A short level arm at the top of a robot's antenna bracket holds the rod antenna outdoors. We need 120 a year.

- It is welded by a mitred corner to an upright of 25 mm square tube, 2 mm wall. All distances run outward from the upright's centre line.
- The antenna stands on top. Its 16 mm threaded stem goes down through the arm, and a nut of 19 mm across flats clamps it from below.
- A radio, 29 mm in diameter, screws onto the same stem and hangs beside the upright without touching it.
- The robot's tyres reach 63 mm out; the arm must not stick out past them.
- Load: antenna and radio, 0.41 kg together, at 3 g over kerbs, plus the nut's clamping force.

The radio decides where the antenna stands. Half the upright is 12.5 mm and half the radio 14.5 mm; with 2 mm between them, the hole comes 29 mm from the upright's centre.

The hole is 16.5 mm for the 16 mm stem. In a 25 mm section that leaves 4.2 mm on each side. A hollow tube would have lost most of its top and bottom walls there, and the nut would have crushed the rest. The arm is therefore solid square bar in 6063, which takes the clamping as plain compression.

It ends 57 mm out, 6 mm inside the tyres, with nearly 20 mm of metal beyond the hole. The inner end is sawn at 45° for the weld. Saw and drill jig make it; powder coat follows once the bracket is welded.

The part in CadQuery (millimetres):

```python
"""Mast arm, drawn on end: z = 0 is the upright's centre line, +Z runs outward, and the +X face is the underside."""

import cadquery as cq

TUBE = 25  # square tube of trim and antenna bracket
MAST_X = -209
MAST_TIP_X = -266
ANTENNA_X = -238
ANTENNA_STEM = 16

LENGTH = MAST_X - MAST_TIP_X  # length along the middle
MAST_ARM_HOLE = (0, MAST_X - ANTENNA_X)

# solid where a screw or nut clamps it; 45 degree mitre at the start
arm = (
    cq.Workplane("XZ")
    .polyline([
        (-TUBE / 2, -TUBE / 2),
        (TUBE / 2, TUBE / 2),
        (TUBE / 2, LENGTH),
        (-TUBE / 2, LENGTH),
    ])
    .close()
    .extrude(TUBE / 2, both=True)
    .edges("|Z")
    .fillet(1)
)

arm = arm.faces(">X").workplane(origin=(0, *MAST_ARM_HOLE)).hole(ANTENNA_STEM + 0.5)  # N connector

result = arm
```
